Two parallel end bars at the foot of a microplate magazine have to be tied together, 94 mm apart between their inner faces, by a bar at each end of the plate, which makes 2,000 bars a year. An M3 screw comes through each end bar and reaches 5.75 mm past its inner face. The bar's axis lies 72 mm from the stack's centre and 4.5 mm above the deck on which the magazine sits, sheet-metal feet begin 8 mm above that deck, and the guide's outer face is 66.4 mm from the centre; the force along the bar is 30 N at most, and the magazine is wiped with ethanol.

This is a spacer whose length matters more than its strength. Drawn 6061-T6 round bar needs only facing and tapping, and anodising protects it from the wipes.

The deck below and the feet above leave 3.5 mm above the axis and 4.5 mm below it. A 6 mm bar clears them by 0.5 and 1.5 mm, and the guide by 2.6 mm. It also leaves 1.5 mm of wall round an M3 thread.

Both ends are faced square to 94 mm, because these faces set the end bars parallel when the screws are tightened. The 30 N is only about 1 MPa over the solid section.

The threads are 8 mm deep, so the screws, at 5.75 mm, never bottom before they clamp. Edges have 0.3 mm chamfers.

The part in build123d (millimetres):

```python
"""Crossbar, drawn standing on end: z = 0 is one end face, and z runs along the bar's axis, which lies level in the magazine."""

from build123d import *

SUB = Mode.SUBTRACT
UP = (0, 0, 1)
DOWN = (0, 0, -1)
BAR_RELIEF = 47
CROSS_ROD = (6, 2 * BAR_RELIEF, [(3, 8), (3, 8)])
CHAMFER = 0.3


def at(point, way=UP, x=None):
    """A place whose z axis points along way."""
    return Plane(point, x_dir=x, z_dir=way).location


HERE = [Pos()]


def pin(d, z0, z1, places=HERE, mode=Mode.ADD):
    with Locations(*[p * Pos(Z=(z0 + z1) / 2) for p in places]):
        Cylinder(d / 2, abs(z1 - z0), mode=mode)


def drill(places, d, depth):
    pin(d, -depth, 0, places, SUB)


def rod(d, length, threads):
    with BuildPart() as bar:
        pin(d, 0, length)
        chamfer(bar.edges().filter_by(GeomType.CIRCLE), CHAMFER)
        for place, thread in zip((at((0, 0, 0), DOWN), at((0, 0, length))), threads):
            drill([place], *thread)
    return bar.part


result = rod(*CROSS_ROD)
```
